- Part of an operator's console that hangs on the end wall of a control cabinet. This part closes the console toward the cabinet and from below, and carries its weight.
- Console outside: 560 wide, 860 high, 600 deep at the bottom. Side walls, roof and front are 2 mm sheet and meet this part's edges.
- Datum: middle of the width, underside, cabinet face; left and right as the operator sees them.
- Cabinet bolts, M8: 190 left and 40 right, at heights 90 and 820.
- Cable opening: 60 mm, 75 left, 320 high, in line with the cabinet's.
- An M6 press-in earth stud is needed on the floor, 450 out from the cabinet.
- Load: 45 kg, and a person leaning on the desk with 500 N at 600 out.
- Dusty shop.
- 20 a year.

Back and floor can be one sheet with one bend. That saves a 556 mm weld, and leaves no seam at the bottom edge where dust and damp collect. I laser-cut it from 2 mm DC01, fold it, weld it to the rest and powder coat the whole console. The earth stud is pressed in before the coat and masked, as powder on it would insulate the earth lead.

The sheet is 556 wide, so it fits between the two side walls. The floor is 598 deep and the back 858 high, each one sheet thickness short of the outside, so the front and the roof lap over the edges and give a corner to weld.

Four 9 mm holes take the cabinet's bolts. The weight and a leaning person pull on the upper two with (441 × 300 + 500 × 600) / 730 = 590 N together, a light load for M8.

The 60 mm opening matches the cabinet's, so one rubber bush can line both walls. The earth stud's 6 mm hole is in the floor, within reach from the front.

The model, in build123d:

```python
"""Rear console back."""

from build123d import *

CLEAR = {3: 3.4, 4: 4.5, 5: 5.5, 6: 6.6, 8: 9, 10: 11, 12: 13.5, 16: 17.5, 20: 22}  # ISO 273 clearance holes
STUD_D = 6
FRONT = Rot(90, 0, 0)
BELOW = (Align.CENTER, Align.CENTER, Align.MAX)


def grid(xs, ys):
    return [(x, y) for x in xs for y in ys]


CABINET_D = 380
SKIN_T = 2
CONSOLE_EARTH = -450
CONSOLE_W = 560
CONSOLE_ZS = (830, 1690)
DESK_Y = -600
CONSOLE_X = CABINET_D - CONSOLE_W / 2
CONSOLE_BOLTS, CONSOLE_PORT, CONSOLE_PORT_D = grid((60, 290), (920, 1650)), (175, 1150), 60  # in the cabinet's x


def on(face, points):
    """Places on a face, with z out of the material."""
    return [face * Pos(*p) for p in points]


def drill(places, diameter, depth):
    with Locations(*places):
        Cylinder(diameter / 2, depth, align=BELOW, mode=Mode.SUBTRACT)


def outline(*points, mode=Mode.ADD):
    clockwise = sum(a[0] * b[1] - a[1] * b[0] for a, b in zip(points, points[1:] + points[:1])) < 0
    Polygon(*(points[::-1] if clockwise else points), align=None, mode=mode)


def folded(points, thickness, radius):
    """The section of a bent sheet: one face runs through the points, and the metal lies to its left."""
    path = [Vector(*p) for p in points]
    ways = [(b - a).normalized() for a, b in zip(path, path[1:])]
    lefts = [Vector(-w.Y, w.X) for w in ways]
    other = [p + (a + b) * (thickness / (1 + a.dot(b))) for p, a, b in zip(path, lefts[:1] + lefts, lefts + lefts[-1:])]
    with BuildSketch() as section:
        outline(*[(p.X, p.Y) for p in path + other[::-1]])
        for k in range(1, len(path) - 1):
            inner, outer = (other[k], path[k]) if ways[k - 1].cross(ways[k]).Z > 0 else (path[k], other[k])
            fillet(section.vertices().sort_by_distance(inner)[0], radius)
            fillet(section.vertices().sort_by_distance(outer)[0], radius + thickness)
    return section.sketch


side = -1

wall = Pos(0, -SKIN_T, -CONSOLE_ZS[0]) * FRONT
with BuildPart() as back:
    extrude(Plane.YZ * folded([(DESK_Y + SKIN_T, 0), (0, 0), (0, CONSOLE_ZS[1] - CONSOLE_ZS[0] - SKIN_T)], SKIN_T, SKIN_T), amount=CONSOLE_W / 2 - SKIN_T, both=True)
    drill(on(wall, [(side * (x - CONSOLE_X), z) for x, z in CONSOLE_BOLTS]), CLEAR[8], SKIN_T)
    drill(on(wall, [(side * (CONSOLE_PORT[0] - CONSOLE_X), CONSOLE_PORT[1])]), CONSOLE_PORT_D, SKIN_T)
    drill([Pos(0, CONSOLE_EARTH, SKIN_T)], STUD_D, SKIN_T)

result = back.part
```
